Hoses and cable to a welding robot's torch hang clear of the forearm from the end of a springy arm. Design that arm.

Datum: rear end of its socket, on the bore's axis.

- Socket: 50 mm long, bore 10.1 mm, two M6 clamping screws from above; a 4 mm pin crosses it level at 25 mm.
- Hanging point: 437 mm ahead and 32 mm up.
- A quick link of 3.5 mm wire hangs there, in a level cross hole. Its gate opens 5 mm.
- Load: about 1.2 kg of hoses, thrown about by the arm; take 50 N.
- It may give by about 10 mm, but must spring back after a snag.
- 400 a year, for a machine works without forging dies.

At the socket's mouth the lever is 387 mm, so a 10 mm rod sees 50 x 387 / 98 = 197 MPa and gives by about 10 mm. Mild steel would have little left for a snag. I take 42CrMo4, bend it annealed, then harden and temper it to a spring.

The foot is straight for 70 mm, so the whole socket grips it. One bend of 5°, at 30 mm radius, lifts the far end to its height.

The link's gate won't pass a 10 mm rod. The end is hammered to 4 mm thick, which needs no die; at 19.6 mm width it keeps the rod's section. An 8 mm hole through this flat takes the link, with 5 mm of steel beyond it. A 4 mm cross hole in the foot takes the pin, which stops the rod from turning under the hoses' side pull.

The model, in build123d:

```python
"""Front rod."""

import math
from collections import namedtuple
from build123d import *

PX = (1, 0, 0)
PY = (0, 1, 0)
PZ = (0, 0, 1)
LEAD_IN = 0.5
PITCH = {3: 0.5, 4: 0.7, 5: 0.8, 6: 1, 8: 1.25, 10: 1.5, 12: 1.75, 16: 2}
TAP_DRILL = {3: 2.5, 4: 3.3, 5: 4.2, 6: 5, 8: 6.8, 10: 8.5, 12: 10.2}
Cut = namedtuple("Cut", "kind way spots size depth")


def facing(origin, way):
    """The plane at origin that looks along way."""
    way = Vector(way)
    across = Vector(PY if abs(way.X) > 0.9 else PX)
    return Plane(origin, across - way * across.dot(way), way)


def at(frame, *point):
    return tuple((frame * Pos(*point)).position)


def cutter(kind, size, depth):
    """What one feature takes out, below z = 0 (stock: above it)."""
    if kind == "face":
        return prism(box(-size[0] / 2, size[0] / 2, -size[1] / 2, size[1] / 2), 0, depth)
    if kind == "pocket":
        return prism(box(-size[0] / 2, size[0] / 2, -size[1] / 2, size[1] / 2, size[2]), 0, -depth)
    if kind in ("spigot", "groove"):
        return Solid.revolve(Plane.XZ * Face(outline(box(size[0] / 2, size[1] / 2, -depth, 1))), 360, Axis.Z)
    r, floor = size / 2, depth if kind == "skim" else -depth
    wall = [(r + LEAD_IN, 0), (r, -LEAD_IN), (r, floor)] if kind == "seat" else [(r, 0), (r, floor)]
    if kind == "lead":
        wall[0] = (r + depth * math.tan(math.radians(30)), 0)
    if kind == "tap":
        wall += [(TAP_DRILL[size] / 2, floor), (TAP_DRILL[size] / 2, floor - 2 * PITCH[size])]
    return Solid.revolve(Plane.XZ * Face(Wire.make_polygon([(0, 0), *wall, (0, wall[-1][1])])), 360, Axis.Z)


def machine(cuts):
    """Takes the listed features out of the part that is being built."""
    for kinds in (("face", "skim", "pocket"), ("spigot", "seat", "bore"), ("groove", "ease", "lead", "spot", "drill", "ream", "tap", "nut"), ("undercut",)):
        if tools := [facing(s, c.way).location * cutter(c.kind, c.size, c.depth) for c in cuts if c.kind in kinds for s in c.spots]:
            add(tools, mode=Mode.SUBTRACT)


def outline(corners, inset=0.0, z=0.0):
    """A closed wire through corners (x, y, radius), listed anticlockwise, moved in by inset."""
    points, runs = [Vector(c[0], c[1], z) for c in corners], []
    for k, (point, corner) in enumerate(zip(points, corners)):
        a, b = (point - points[k - 1]).normalized(), (points[(k + 1) % len(points)] - point).normalized()
        turn = math.atan2(a.cross(b).Z, a.dot(b))
        inward = Vector(PZ).cross(a + b).normalized()
        point += inward * (inset / math.cos(turn / 2))
        if len(corner) < 3 or not corner[2]:
            runs.append([point])
            continue
        radius = max(corner[2] - math.copysign(1, turn) * inset, 0.5)
        reach = radius * abs(math.tan(turn / 2))
        runs.append([point - a * reach, point + inward * math.copysign(radius / math.cos(turn / 2) - radius, turn), point + b * reach])
    edges = []
    for before, run in zip(runs[-1:] + runs, runs):
        edges += [Edge.make_line(before[-1], run[0])] + ([Edge.make_three_point_arc(*run)] if len(run) > 1 else [])
    return Wire(edges)


def box(x0, x1, y0, y1, radius=0):
    return [(x0, y0, radius), (x1, y0, radius), (x1, y1, radius), (x0, y1, radius)]


def prism(corners, z0, z1):
    return Solid.extrude(Face(outline(corners, z=z0)), (0, 0, z1 - z0))


ROD_D = 10
ROD_BEND = 30
ROD_PIN = 4
Rod = namedtuple("Rod", "foot angle length")  # straight foot, bend, straight arm
FRONT_ROD = Rod(70, 5, 375)
ROD_EYE, EYE_BACK, EYE_T, ROD_FLAT = 8, 9, 0.4 * ROD_D, 20  # the rod's end is hammered flat; its eye is thin enough for the link's gate and bends


def rod_eye(rod):
    """The frame of the cross hole at a rod's end; its x runs along the arm."""
    return Pos(rod.foot, 0, ROD_BEND) * Rot(0, -rod.angle, 0) * Pos(rod.length - EYE_BACK, 0, -ROD_BEND)


def rod_holes(rod):
    return [Cut("drill", PY, [at(rod_eye(rod), 0, EYE_T / 2, 0)], ROD_EYE, EYE_T), Cut("drill", PY, [(25, ROD_D / 2, 0)], ROD_PIN, ROD_D)]


rod = FRONT_ROD

eye, neck = rod_eye(rod), EYE_BACK - ROD_FLAT - 1.2 * ROD_D
hammered = box(-EYE_T / 2, EYE_T / 2, -0.98 * ROD_D, 0.98 * ROD_D)
with BuildPart() as piece:
    with BuildLine() as path:
        foot = Line((0, 0, 0), (rod.foot, 0, 0))
        knee = TangentArc(foot @ 1, at(eye, EYE_BACK - rod.length, 0, 0), tangent=PX)
        Line(knee @ 1, at(eye, neck, 0, 0))
    with BuildSketch(Plane.YZ):
        Circle(ROD_D / 2)
    sweep(path=path.line)
    loft([eye * (Plane.YZ.offset(x) * Face(wire)) for x, wire in ((neck, Wire.make_circle(ROD_D / 2)), (EYE_BACK - ROD_FLAT, outline(hammered)))])
    add(eye * (Plane.YZ * prism(hammered, EYE_BACK - ROD_FLAT, EYE_BACK)))
    machine(rod_holes(rod))

result = piece.part
```
